This is the fixed part of a small outer-rotor motor for a racing drone: it joins stator, bearings and arm. Heights are from the arm's top face.

Two 4 x 9 x 4 mm ball bearings sit at 0 to 4 and 8.5 to 12.5 mm. The stator stack has an 11 mm bore, starts at 6.3 mm and is 6 mm high; it is bonded on. Its winding hangs down to 4.7 mm and leaves 14.8 mm free in the middle. Four M3 x 10 screws come up through the arm on a 16 mm circle and reach 3.5 mm above it. Three 1.7 mm phase leads, 5.3 mm wide side by side, come in low along the arm, midway between two screws, and rise to the winding 8.4 mm from the motor's axis.

The rotor turns at 21,000 rpm, pulls up with 6.5 N and reacts with up to 0.12 N m. The air gap is only 0.2 mm, so the bearings and stator must run true to each other. Dust and damp get in. Make 4,000 a year.

A 0.2 mm air gap makes concentricity the main demand. I turn the base from 7075-T6 bar, with both bearing seats and the stator's tube cut in one chucking. The seats are 8.993 mm with an H6 tolerance, which runs from a light press to slightly loose on the 9 mm bearings, so retaining compound keeps these from creeping. A 7.6 mm land between the seats sets their depth.

The tube is 10.96 mm outside, which leaves 0.02 mm all round for the bond and a wall of almost 1 mm over the bearings. A 12.4 mm shoulder carries the stack at 6.3 mm and stays 1.2 mm inside the winding.

The flange is 22 mm across and 3.5 mm thick, so the screws use its full depth and end flush, 1.2 mm below the winding. At 0.12 N m each screw sees under 4 N sideways. Four scallops between the screws take out metal that carries nothing, and the one that faces the phase leads lets them up past the flange. Anodising protects it outdoors. The bearing seats are plugged in the bath, because a 10 µm layer would narrow them by 7 to 10 µm, and their whole tolerance is 9 µm.

The model, in build123d:

```python
"""Motor base."""

from build123d import *

motor_pcd = 16
stator_bore = 11
stator_z = 6.3
bond_gap = 0.04
base_d, base_t, shoulder_d, tube_z, land_d, scallop_d, scallop_at = 22, 3.5, 12.4, 12.5, 7.6, 8, 12
bearing_d = 9
bearing_w = 4
bearing_tight = 0.007


def outline(corners, plane=Plane.XY):
    """A sketch through corners (x, y) or (x, y, radius)."""
    with BuildSketch(plane) as sketch:
        Polygon(*[c[:2] for c in corners], align=None)
        for x, y, r in (c for c in corners if len(c) > 2 and c[2]):
            fillet(sketch.vertices().sort_by_distance((x, y, 0))[0], r)
    return sketch.sketch


def turned(profile):
    """The half section (radius, z) of a round piece."""
    return outline(profile, Plane.XZ)


def base_profile():
    r, tube = (bearing_d - bearing_tight) / 2, stator_bore / 2 - bond_gap / 2
    return [(r + 0.3, 0), (base_d / 2 - 0.3, 0), (base_d / 2, 0.3), (base_d / 2, base_t - 0.3), (base_d / 2 - 0.3, base_t), (shoulder_d / 2, base_t), (shoulder_d / 2, stator_z),
            (tube, stator_z), (tube, tube_z - 0.3), (tube - 0.3, tube_z), (r + 0.3, tube_z), (r, tube_z - 0.3), (r, tube_z - bearing_w), (land_d / 2, tube_z - bearing_w),
            (land_d / 2, bearing_w), (r, bearing_w), (r, 0.3)]


with BuildPart() as base:
    revolve(turned(base_profile()), Axis.Z)
    with BuildSketch():
        with PolarLocations(scallop_at, 4):
            Circle(scallop_d / 2)
        with PolarLocations(motor_pcd / 2, 4, 45):
            Circle(3 / 2)
    extrude(amount=base_t, mode=Mode.SUBTRACT)

result = base.part
```
